In a robot's shoulder, a thin steel gear cup must pass its torque to an aluminium hub. This piece joins them. Measure from the hub's inner floor, z = 0, toward the cup.

- Hub: bore Ø66 up to z = 10. Twelve M5 × 25 screws come through its 16 mm floor on Ø54, starting at 15°.
- Cup: its boss is Ø40, with its end face at z = 8.5. Eight M6 × 12 screws on Ø30, starting at 0°, pass through the 4 mm boss toward the hub. Outside the boss, a 0.5 mm diaphragm begins at z = 11.5 and must flex freely.
- A Ø14 shaft turns through the middle. Its ball bearing, 10×26×8, sits in the hub with its face at z = 0; only the outer ring may be touched, from Ø22 outward.

Torque peaks at 204 N m and reverses. 1,200 a year.

The boss's screws decide the material. They sit on a radius of only 15 mm, so 204 N m asks 204 / 0.015 / 8 = 1.7 kN of friction at each. At a friction of 0.15 that takes about 11 kN of preload, and an M6 × 12 has just 8 mm of thread to hold it. Steel threads carry that at such a length with more in reserve than aluminium ones, so this is a turned disc of C45, and the hub can stay aluminium. The screws themselves must be of class 12.9: at class 8.8 an M6 gives only about 10 kN.

The disc is 10 mm thick. Its outside fits the Ø66 bore with 0.04 mm of play, and a Ø40 recess, 1.5 mm deep, centres the boss. Both are turned in one chucking, so the cup runs true to the hub.

Its face ends 1.5 mm short of the diaphragm. On the other side, a Ø22 relief, 0.5 mm deep, leaves only the bearing's outer ring in contact and shuts it in. The Ø15 bore clears the shaft by 0.5 mm all round.

CAD program (CadQuery, mm):

```python
"""L cup flange. The hub's inner floor, z = 0 in the brief, is at z = 61 here, and the cup lies toward -z."""

import cadquery as cq

SLIP = 0.04
LEAD = 0.5
CUP_Y = 51
INPUT_Y = 61
CUP_PILOT = 1.5

# The cup of the L gearset: its boss and the screws through it
CUP = 64
BOSS = 40
BOSS_PCD = 30
BOSS_M = 6

CUP_FLANGE_PCD, CUP_FLANGE_M = 54, 5

BORE = 15
RECESS = 22
RECESS_DEPTH = 0.5
RECESS_LEAD = 0.2


def make_l_cup_flange():
    """Steel disc in the drive hub: it centres the cup by its boss, takes the boss's screws, stays clear of the diaphragm, and shuts the input's bearings in."""
    outer = (CUP + 2 - SLIP) / 2
    boss, bore, recess = BOSS / 2, BORE / 2, RECESS / 2
    boss_z = CUP_Y + CUP_PILOT
    recess_z = INPUT_Y - RECESS_DEPTH

    # (radius, z), with every outside corner chamfered
    profile = [
        (outer - LEAD, CUP_Y),
        (outer, CUP_Y + LEAD),
        (outer, INPUT_Y - LEAD),
        (outer - LEAD, INPUT_Y),
        (recess + RECESS_LEAD, INPUT_Y),
        (recess, INPUT_Y - RECESS_LEAD),
        (recess, recess_z),
        (bore + LEAD, recess_z),
        (bore, recess_z - LEAD),
        (bore, boss_z + LEAD),
        (bore + LEAD, boss_z),
        (boss, boss_z),
        (boss, CUP_Y + LEAD),
        (boss + LEAD, CUP_Y),
    ]

    return (
        cq.Workplane("XZ")
        .polyline(profile)
        .close()
        .revolve(360, (0, 0, 0), (0, 1, 0))
        # cup screws
        .faces(">Z")
        .workplane(origin=(0, 0, INPUT_Y))
        .polarArray(BOSS_PCD / 2, 0, 360, 8)
        .hole(BOSS_M)
        # cup flange screws
        .faces(">Z")
        .workplane(origin=(0, 0, INPUT_Y))
        .polarArray(CUP_FLANGE_PCD / 2, 15, 360, 12)
        .hole(CUP_FLANGE_M)
    )


result = make_l_cup_flange()
```
